- Holds a depth camera above a robot's picking tool, and a small motor driver behind it.
- Datum: the tool's axis at the wrist's flange face; forward is toward the fruit.
- It mounts on a round aluminium adapter, 70 mm across. Two M4 threads lie in its top, 16 mm forward and 12 mm apart.
- The camera is 90 by 25 by 25 mm. Its back is 66 mm forward and its middle 114.5 mm up, with two M3 threads 45 mm apart.
- The driver is 36 by 45 mm, centred 3.5 mm behind the flange, with four M3 screws 26 by 25 mm apart.
- Behind the flange the wrist, 72 mm across, turns against the tool.
- Up to 72 mm above the axis, stay less than 56 mm forward: the cutter begins there.
- A branch may push the camera with 100 N. Its leads need tying.
- Ten a year, outdoors.

A saddle, a leaning arm and two mounting faces in different planes would take several folded pieces. Sintered PA12 makes them as one.

- The foot is hollowed to the adapter's 70 mm, so it can't rock, and two sunk M4 screws, 20 mm long, hold it.
- The arm is 28 by 20 mm and leans 18 mm forward on its way up. That brings the camera over the cutter while the arm passes about 5 mm behind it.
- The branch bends the arm at its foot with 100 × 67.5 / 1,790 = 4 MPa, low for this nylon.
- The foot is 12 mm thick over the adapter's crown, and the driver's base is level with its top. A push from the front bends the foot between the arm and the screws with 100 × 74 / 620 = 12 MPa, and across the two screw holes with 100 × 74 / 415 = 18 MPa at most. A foot 6 mm thick would get 100 × 77 / 160 = 48 MPa even clear of the holes, about what sintered PA12 breaks at.
- A 9 mm plate, 58 by 25 mm, backs the camera.
- The driver's base reaches back over the wrist and is cut out to 75 mm, which leaves 1.5 mm of air round the turning part. It holds four heat-set inserts.
- Two 4 mm cross holes in the arm take cable ties.

The part in CadQuery (millimetres):

```python
"""Camera bracket. The origin is the tool's axis at the flange face; z points forward and y up."""

import cadquery as cq

CLEAR = {2: 2.4, 2.5: 2.9, 3: 3.4, 4: 4.5, 5: 5.5, 6: 6.6, 8: 9, 10: 11, 12: 13.5, 16: 17.5, 20: 22}  # ISO 273 medium
SMALL_D = 72
ADAPTER_D = 70
ADAPTER_L = 30
COUPLING_T = 10
CAMERA_AT = (114.5, 66)
CAMERA_HOLES = 45
BRACKET_W, BRACKET_FOOT, BRACKET_LEAN, BRACKET_HOLES = 28, 47, 18, (52, 72)  # the foot is 12 thick over the adapter: a push on the camera bends it between arm and screws
DRIVER_W = 36
DRIVER_Z = (-26, 19)
DRIVER_SCREWS = (26, 25)


def both(size):
    return -size / 2, size / 2


(y, z), foot, top = CAMERA_AT, BRACKET_FOOT, CAMERA_AT[0] + 13.5
driver_z = sum(DRIVER_Z) / 2
near = cq.selectors.NearestToPointSelector

arm = (
    cq.Workplane("YZ")
    .polyline([(foot, 1), (foot, 25), (top, 24 + BRACKET_LEAN), (top, 44 + BRACKET_LEAN), (foot - 9.5, 44), (foot - 9.5, ADAPTER_L), (30, ADAPTER_L), (30, 1)])
    .close()
    .extrude(BRACKET_W / 2, both=True)
    .edges(near((0, foot, 25)) + near((0, top, 24 + BRACKET_LEAN)))
    .fillet(3)
)
driver_plate = (
    cq.Workplane(origin=(0, foot - 6, driver_z))
    .box(DRIVER_W, 12, DRIVER_Z[1] - DRIVER_Z[0])
    .edges("|Y")
    .fillet(3)
)
camera_plate = (
    cq.Workplane(origin=(0, (y - 12 + top - 0.5) / 2, z - 4.5))
    .box(CAMERA_HOLES + 13, top - 0.5 - (y - 12), 9)
    .edges("|Z")
    .fillet(4)
)
joint = cq.Workplane(origin=(0, 0, DRIVER_Z[0])).circle((SMALL_D + 3) / 2).extrude(1 - DRIVER_Z[0])
adapter = cq.Workplane().circle(ADAPTER_D / 2).extrude(ADAPTER_L + 1)

bracket = arm.union(driver_plate).cut(joint).cut(adapter).union(camera_plate)

bracket = (
    bracket.copyWorkplane(cq.Workplane("XY", origin=(0, y, z)))
    .pushPoints([(x, 0) for x in both(CAMERA_HOLES)])
    .hole(CLEAR[3], 9)
)
bracket = (
    bracket.copyWorkplane(cq.Workplane("YZ", origin=(BRACKET_W / 2, 0, 0)))
    .pushPoints([(up, 35 + BRACKET_LEAN * (up - foot) / (top - foot)) for up in BRACKET_HOLES])
    .hole(4)  # for cable ties
)
bracket = (
    bracket.copyWorkplane(cq.Workplane("ZX", origin=(0, foot, 0)))
    .pushPoints([(COUPLING_T + 6, x) for x in both(12)])
    .cskHole(CLEAR[4], 8.96, 90, 14)  # right through, for screws 20 long
)
bracket = (
    bracket.copyWorkplane(cq.Workplane("ZX", origin=(0, foot, driver_z)))
    .rarray(DRIVER_SCREWS[1], DRIVER_SCREWS[0], 2, 2)
    .cboreHole(3.2, 4, 4, 17)  # for heat-set inserts
)

result = bracket
```
